This part takes about 20 W from a power module to the wall of a motor drive's housing and carries the boards' pillars. Positions are from the housing's axis, x across and y up. The module's 36 × 22.7 mm foot is centred at (0, 6), with M3 × 8 screws at x = ±15.9 through its 3.1 mm body and a 0.3 mm pad. The housing has six faced pads with M3 threads at (±30.7, 10), (±30.7, −6) and (±13, −30.7); each pad is 7 mm wide and reaches 3.3 mm inward from its thread's centre. M3 pillars stand at (±24.5, ±26.5), screwed on from the front. The room is 68.9 mm square with its corners cut 43.3 mm from the axis. A rib 8.3 mm wide comes down from the top to y = 26.5, and leads pass at the bottom within 7.8 mm of the centre line, below y = −26.7. Quantity: 3,000 yearly.

A flat plate of 6061-T6 is enough, laser-cut and then drilled and tapped in a jig.

I make it 6 mm thick. The heat enters all along the module's 36 mm, so from its middle the way counts as 9 mm under the module, half of 18, and then 9.4 mm from its edge to the side pads. Over about 46 mm of width on both sides together, the plate adds roughly 0.0184 / (167 × 0.006 × 0.046) = 0.4 K/W, or 8 K at 20 W. The two lower pads help further. The thickness also gives the module screws 4.6 mm of thread without their coming out in front.

The outline is 68 mm square with cut corners, 0.45 mm clear of the walls, so it drops in from the open end. The top notch, 12 mm wide with its floor at 25.3 mm, clears the rib by 1.2 mm. The bottom notch is 16 mm wide, with its floor at 24.5 mm, for the leads.

Pads and pillars get 3.4 mm clearance holes, which take up the casting's tolerance.

The model, in build123d:

```python
"""Heat spreader."""

import math
from build123d import *

QUARTERS = [(1, 1), (-1, 1), (-1, -1), (1, -1)]
CLEAR_M3 = 3.4
SPREADER_T = 6
PAD_OFF = 30.7
PADS = [(side * x, y, 90 - side * turn) for x, y, turn in ((PAD_OFF, 10, 90), (PAD_OFF, -6, 90), (13, -PAD_OFF, 180)) for side in (1, -1)]  # screw, and the way to the wall
PAD_SCREWS = [pad[:2] for pad in PADS]
STANDOFFS = [(a * 24.5, b * 26.5) for a, b in QUARTERS]
SPREADER_HALF = 34
SPREADER_CORNER = 41.5
BOARD_HALF = 33
BOARD_CORNER = 40.5
BOARD_R = 2
RIB_NOTCH = (12, 25.3)
MOTOR_NOTCH = (16, 24.5)
MODULE_PLACE = (0, 6)
MODULE_SCREWS = [(MODULE_PLACE[0] + side * 15.9, MODULE_PLACE[1]) for side in (-1, 1)]


def octagon(half, corner, radius, z=0):
    """A square with cut corners; half and corner are distances from the axis."""
    short = corner * math.sqrt(2) - half
    with BuildSketch(Plane.XY.offset(z)) as outline:
        Polygon(*[(a * x, b * y) for a, b in QUARTERS for x, y in [(half, short), (short, half)][::a * b]], align=None)
        fillet(outline.vertices(), radius)
    return outline.sketch


def stack_outline(top, bottom, half=BOARD_HALF, corner=BOARD_CORNER):
    """The plate's outline, with a notch in its top edge and one in its bottom edge."""
    with BuildSketch() as outline:
        add(octagon(half, corner, BOARD_R))
        for side, (width, floor) in ((1, top), (-1, bottom)):
            with Locations((0, side * (floor + 10))):
                RectangleRounded(width, 20, BOARD_R, mode=Mode.SUBTRACT)
    return outline.sketch


with BuildPart() as spreader:
    extrude(stack_outline(RIB_NOTCH, MOTOR_NOTCH, SPREADER_HALF, SPREADER_CORNER), amount=SPREADER_T)
    with Locations(*PAD_SCREWS, *STANDOFFS):
        Hole(CLEAR_M3 / 2)
    with Locations(*MODULE_SCREWS):
        Hole(1.5)  # M3

result = spreader.part
```
